The removable handle of a hydraulic hand pump plugs into this part, which sits on top of the pump's lever.
- The handle is a 20 mm tube, 490 mm long. The user pushes with up to 290 N, 50 mm from its far end, thousands of times.
- The lever is two upright plates, 3 mm thick, 6.6 mm apart and 46 mm long. Their top edges lie 9 mm above the line of the pivot pins. The socket lies along them and is fixed for good.
- The pump's plunger head moves between the plates and rises to 8.1 mm above the pin line. Keep clear of it.
- The handle goes in and out by hand and must not slide through.
- 4,000 a year.

I turn it from 26 mm bright bar in S355, because the plates are welded on. The bore is blind and flat-bottomed. A 20.5 mm drill has a point 6.2 mm long, which would break through the end, so I drill only until the point is 53 mm deep and finish with a flat-bottomed cutter. The 4 mm closed end stops the handle, and its outer edge is rounded to 4 mm.

The bore is 20.5 mm, enough for a painted tube to slide in. It is 54 mm deep, so that play lets the handle's far end wander only about 4 mm either way.

The wall is 2.75 mm. Where the socket overhangs the plates the push acts 400 mm away: 290 N × 400 mm = 116 N·m. On a modulus of 1,059 mm³ that gives 110 MPa, well under yield for a load that repeats.

A round bar settles on the plates' inner edges and dips only 0.4 mm between them. Its underside stays 8.6 mm above the pin line, clear of the plunger head.

The part in build123d (millimetres):

```python
"""Socket, standing on its closed end. In place it lies along the plates, its axis 21.6 mm above the line of the pivot pins."""

from build123d import *

LEAD_IN = 1
SOCKET_D = 26
SOCKET_L = 58
SOCKET_BORE = 20.5
SOCKET_END = 4
SOCKET_R = 4
CUT = Mode.SUBTRACT
UP = (Align.CENTER, Align.CENTER, Align.MIN)


def rod(d, z0, z1, mode=Mode.ADD):
    with Locations((0, 0, z0)):
        Cylinder(d / 2, z1 - z0, align=UP, mode=mode)


def rim(piece, d, z):
    """The circular edge of diameter d at height z."""
    return [e for e in piece.edges().filter_by(GeomType.CIRCLE) if abs(2 * e.radius - d) + abs(e.arc_center.Z - z) < 1e-3]


with BuildPart() as socket:
    rod(SOCKET_D, 0, SOCKET_L)
    fillet(rim(socket, SOCKET_D, 0), SOCKET_R)
    chamfer(rim(socket, SOCKET_D, SOCKET_L), LEAD_IN / 2)
    rod(SOCKET_BORE, SOCKET_END, SOCKET_L, CUT)

result = socket.part
```
